To set tool height, the user puts a small gauge on the work and lowers the cutter until it touches a metal puck and closes a 5 V circuit. We need the gauge's housing, which must keep the puck insulated from the metal bed.

Heights are from the surface it stands on. The puck is 25 mm in diameter, with its underside at 7 and its touch face at 18. Below it has a spigot, 6 mm in diameter and 2 long, with an M3 thread. A 9 mm washer, a solder tag that reaches 12 mm from the screw's axis and a screw head go on from below and take 2.8 mm of height. Two leads, 3 and 1.5 mm thick, leave sideways along the bottom. A splice and a cable tie with a 5 mm head must fit inside; the tie takes the pull on the leads.

The cutter presses with a few newtons. It gets dropped and handled. 1,500 a year.

Insulation, a hollow inside and 1,500 a year point to a moulded shell. I choose ABS, which takes a drop, with 2 mm walls throughout so that it cools evenly.

The puck sits in a socket 25.3 mm wide whose floor lies at 5 to 7 mm. A 6.8 mm hole lets the spigot through. The spigot is as long as the floor is thick, so the screw clamps the tag on metal and not on plastic that creeps. A floor thicker than the spigot would undo this, so the floor must be 2 mm +0/-0.1 and the spigot 2 mm +0.1/-0. The puck then has at most 0.2 mm of play. The circuit closes at first touch, before the cutter presses, so a puck that is held up would falsify the height by as much. Its own weight, 43 g in steel, keeps it down on the floor, provided that the wires to the tag are left slack. Under the floor 5 mm are free, and the terminal needs 2.8.

The shell is 54 mm across and 13 high, so the puck stands 5 mm above it and the cutter meets metal first. Between socket and rim that leaves a ring about 10 mm wide for splice and tie. A notch 5 mm wide and 5 high lets the leads out of the rim. Side by side they are 4.5 mm wide, and 6.5 with a strap 1 mm thick round them, so the tie catches behind the notch when they are pulled straight out. But the notch is open below, and the tie alone doesn't stay up: when the gauge is lifted, the leads would drop out and hang from the solder joint. So each gauge gets hot-melt glue round the tie and leads, laid in with the shell upside down, over about 10 mm of the ring, from its roof down to 1 mm above the bottom. On the roof alone it sticks to about 10 x 10 mm; at a cautious 0.2 N/mm2 that holds 20 N, and the whole gauge weighs under 1 N. I choose a low-melt grade, applied at about 120 °C, because the usual 190 °C could warp 2 mm of ABS. The tag ends 2.6 mm short of the ring and must stay free of glue, and its wire leaves the glue in a slack loop, so that the puck still lies on the floor. The walls lean 0.3 mm for draft, and the mould parts at the rim, with no side action.

CAD program (CadQuery, mm):

```python
"""Touch plate base. A shell that insulates the puck from the bed."""

import cadquery as cq

PROBE_D = 54
PROBE_H = 13
PROBE_WALL = 2
PUCK_D = 25
PUCK_Z = 7
PROBE_HOLE = 6.8
PROBE_NOTCH = 5


def notch_section():
    """The notch for the two leads, inside the base's rim. It is open below: hot-melt glue in the ring behind it holds them up."""
    bottom, top, height = PROBE_NOTCH / 2 + 0.3, PROBE_NOTCH / 2, PUCK_Z - PROBE_WALL
    return (
        cq.Workplane("YZ")
        .workplane(offset=PROBE_D / 2 - 2 * PROBE_WALL)
        .polyline([(bottom, 0), (top, height), (-top, height), (-bottom, 0)])
        .close()
    )


r, socket, w, lean = PROBE_D / 2, PUCK_D / 2 + 0.15, PROBE_WALL, 0.3
half = cq.Sketch().polygon([
    (PROBE_HOLE / 2, PUCK_Z - w), (socket + w, PUCK_Z - w), (socket + w + lean, PROBE_H - w), (r - w - lean, PROBE_H - w), (r - w, 0), (r, 0),
    (r - lean, PROBE_H), (socket + lean, PROBE_H), (socket, PUCK_Z), (PROBE_HOLE / 2, PUCK_Z), (PROBE_HOLE / 2, PUCK_Z - w),
])
for corner, radius in (
    ((r - lean, PROBE_H), 3.5),
    ((r - w - lean, PROBE_H - w), 1.5),
    ((socket + w + lean, PROBE_H - w), 0.6),
    ((socket + w, PUCK_Z - w), 2),
    ((socket, PUCK_Z), 0.5),
    ((socket + lean, PROBE_H), 1),
):
    half = half.reset().vertices(cq.selectors.NearestToPointSelector((*corner, 0))).fillet(radius)
half = half.reset()

base = cq.Workplane("XZ").placeSketch(half).revolve(360, (0, 0, 0), (0, 1, 0))
base = base.cut(notch_section().extrude(2 * w))

result = base
```
